At the bottom of a drone's battery bay, something has to bear the 7 kg pack and hold the connector it plugs onto. With the pack's centre as datum, the pack covers 93 × 168 mm, less a 2 mm bevel round its underside. Two guides hang down beside its ends; their feet, 80 mm wide, reach from 84.6 to 108.6 mm out and have M4 holes at (±28, ±100.6) mm. The connector's body goes underneath, with tapped M4 holes at (0, ±31) mm, and its nose of 26 × 44 mm must stand up into the pack. A groove across the pack's underside, 12 × 76 mm and 5 mm deep, clears the heads of the connector's screws. At full thrust the pack presses with 270 N. Rain reaches the bay; 300 a year.

Everything this part meets is flat, so a flat plate will do: 3 mm 5052, cut by laser, deburred and anodised. It needs no bends and no tool.

Its outline is 80 × 217 mm, as wide as the guides' feet and reaching their outer edges. The middle opening leaves 0.5 mm round the connector's nose, so the screws locate the connector and the plate's edge doesn't.

The pack is stiff and bears near its ends, 18.6 mm inside the bolts. Each side then carries 135 N × 18.6 mm = 2.5 N·m. That leaves room for two windows of 52 × 28 mm to save weight. Beside them 28 mm of width remains, a section of 42 mm³, and the stress is 60 MPa, well within what 5052-H32 bears.

The model, in FreeCAD:

```python
"""Battery tray."""

import FreeCAD as App
import Part
from FreeCAD import Vector

CLEAR = {3: 3.4, 4: 4.5, 5: 5.5, 6: 6.6, 8: 9}
BATTERY_W = 168
BAY_PLAY = 0.6
WINDOW_CORNER = 8
GUIDE_Y = BATTERY_W / 2 + BAY_PLAY
GUIDE_TAB = 24
GUIDE_TAB_W = 80
GUIDE_SCREWS = [(a * 28, 16) for a in (-1, 1)]
TRAY_T = 3
SOCKET_PITCH = 62
NOSE_PLUG = (26, 44, 16)


def rounded_plate(width, length, radius, y=0):
    plate = Part.makeBox(width, length, TRAY_T, Vector(-width / 2, y - length / 2, 0))
    corners = [e for e in plate.Edges if e.BoundBox.ZLength > TRAY_T / 2]
    return plate.makeFillet(radius, corners)


def holes(d, places, z, depth):
    return [Part.makeCylinder(d / 2, depth, Vector(x, y, z)) for x, y in places]


GUIDE_BOLTS = [(x, side * (GUIDE_Y + y)) for side in (-1, 1) for x, y in GUIDE_SCREWS]
SOCKET_SCREWS = [(0, side * SOCKET_PITCH / 2) for side in (-1, 1)]

tray = rounded_plate(GUIDE_TAB_W, 2 * (GUIDE_Y + GUIDE_TAB), 6)
cuts = [rounded_plate(NOSE_PLUG[0] + 1, NOSE_PLUG[1] + 1, 4)]
cuts += [rounded_plate(52, 28, WINDOW_CORNER, side * 60) for side in (-1, 1)]
cuts += holes(CLEAR[4], GUIDE_BOLTS + SOCKET_SCREWS, 0, TRAY_T)
tray = tray.cut(cuts)

result = tray
Part.show(result)
```
